A pallet bay needs a horizontal arm, 733 mm long, that reaches out from a machine's plinth behind the pallet and carries the bay's outer rail. Its inner end is joined to a 12 mm flange. From its outer end an 80 × 40 mm slide, 80 mm deep from front to rear, enters for 480 mm and is drawn against the rear wall by M8 screws at 303, 503, 603 and 703 mm from the inner end. On top, 678 mm out, a small sensor sits turned 40° outward, on two M3 screws 25.4 mm apart, with its cable led down inside. A hand truck may push sideways with 1 kN at the rail's tip, 1.3 m in front. Nothing may stand higher than 150 mm above the floor, and the arm's middle is at 72 mm. 120 are made a year.

The arm must take bending, house a slide and hide a cable, and a box section does all three. I use 100 × 100 × 3 mm S235, sawn to 733 mm.

Inside it measures 94 mm, so the 80 × 40 mm slide can lie against the rear wall and the floor at once. The tube's weld seam leaves a bead inside, so I turn the seam to the front, where the slide stands 14 mm clear. Two faces locate it, and the screws close the joint. The push makes 1.3 kN m, which is about 39 MPa beside a screw hole. The top comes to 122 mm above the floor.

Four 9 mm holes go through the rear wall only. On top are two M3 threads and a 10 mm cable hole, turned 40° with the sensor. Three millimetres of wall give M3 six turns of thread, enough for a small sensor. All of these are drilled in a jig.

The outer end stays open for the slide, so its edges are deburred to 0.3 mm. The beam is powder coated after welding, with the two M3 threads plugged.

CAD program (OpenSCAD, mm):

```openscad
/*
Left rear beam. z runs along it from the inner end, y is up and x points to the front.

The places of its holes are first given from the machine's middle, at floor level; the inner end lies 397 out from there.
*/

$fn = 96;

M3_THREAD = 3;
M8_CLEARANCE = 9;
LEAD_IN = 0.5;
EDGE_BREAK = 0.3;  // chamfer on the sawn edges of the open end
eps = 0.01;

SADDLE_W = 770;

BEAM = [100, 100];
BEAM_WALL = 3;
BEAM_Z = 72;
BEAM_END = 1130;
BEAM_FLANGE = 12;
SLIDE = [80, 40];
SLIDE_SCREWS = [700, 900, 1000, 1100];
SENSOR_X = 1075;
SENSOR_SCREWS = 12.7;
SENSOR_WAY = 10;
SENSOR_TURN = 40;  // outward: a ray that enters a gap between deck boards meets the next board's flank, so that any pallet is found within 130
SLIDE_Z = BEAM_Z - BEAM[1] / 2 + BEAM_WALL + SLIDE[1] / 2;

BEAM_START = SADDLE_W / 2 + BEAM_FLANGE;
BEAM_LENGTH = BEAM_END - BEAM_START;


module rounded_rectangle(size, r) {
    offset(r = r)
        square([size[0] - 2 * r, size[1] - 2 * r], center = true);
}

// A slice of the section, grown by the given amount, from z upward.
module slice(size, r, grow, z, h = eps) {
    translate([0, 0, z])
        linear_extrude(h)
            rounded_rectangle([size[0] + 2 * grow, size[1] + 2 * grow], r + grow);
}

// Along z from 0, with the corners of a cold-formed section.
module box_tube(size, wall, length) {
    bore = [size[0] - 2 * wall, size[1] - 2 * wall];
    difference() {
        hull() {
            slice(size, 2 * wall, 0, 0, length - EDGE_BREAK);
            slice(size, 2 * wall, -EDGE_BREAK, length - eps, eps);
        }
        slice(bore, wall, 0, -1, length + 2);
        // the open end, deburred after the saw
        hull() {
            slice(bore, wall, 0, length - EDGE_BREAK - eps);
            slice(bore, wall, 2 * EDGE_BREAK, length + EDGE_BREAK);
        }
    }
}

// A through hole that runs from its place along -z.
module drill(d, depth) {
    translate([0, 0, -depth - LEAD_IN])
        cylinder(d = d, h = depth + 2 * LEAD_IN);
}

module rear_beam_holes() {
    for (x = SLIDE_SCREWS)
        translate([-BEAM[0] / 2, SLIDE_Z - BEAM_Z, x - BEAM_START])
            rotate([0, -90, 0])
                drill(M8_CLEARANCE, BEAM_WALL);

    // The sensor's screws and the way for its beam
    translate([0, BEAM[1] / 2, SENSOR_X - BEAM_START])
        rotate([-90, 0, 0])
            rotate([0, 0, 90 - SENSOR_TURN]) {
                for (x = [-SENSOR_SCREWS, SENSOR_SCREWS])
                    translate([x, 0, 0])
                        drill(M3_THREAD, BEAM_WALL);
                drill(SENSOR_WAY, BEAM_WALL);
            }
}

module rear_beam() {
    difference() {
        box_tube(BEAM, BEAM_WALL, BEAM_LENGTH);
        rear_beam_holes();
    }
}

rear_beam();
```
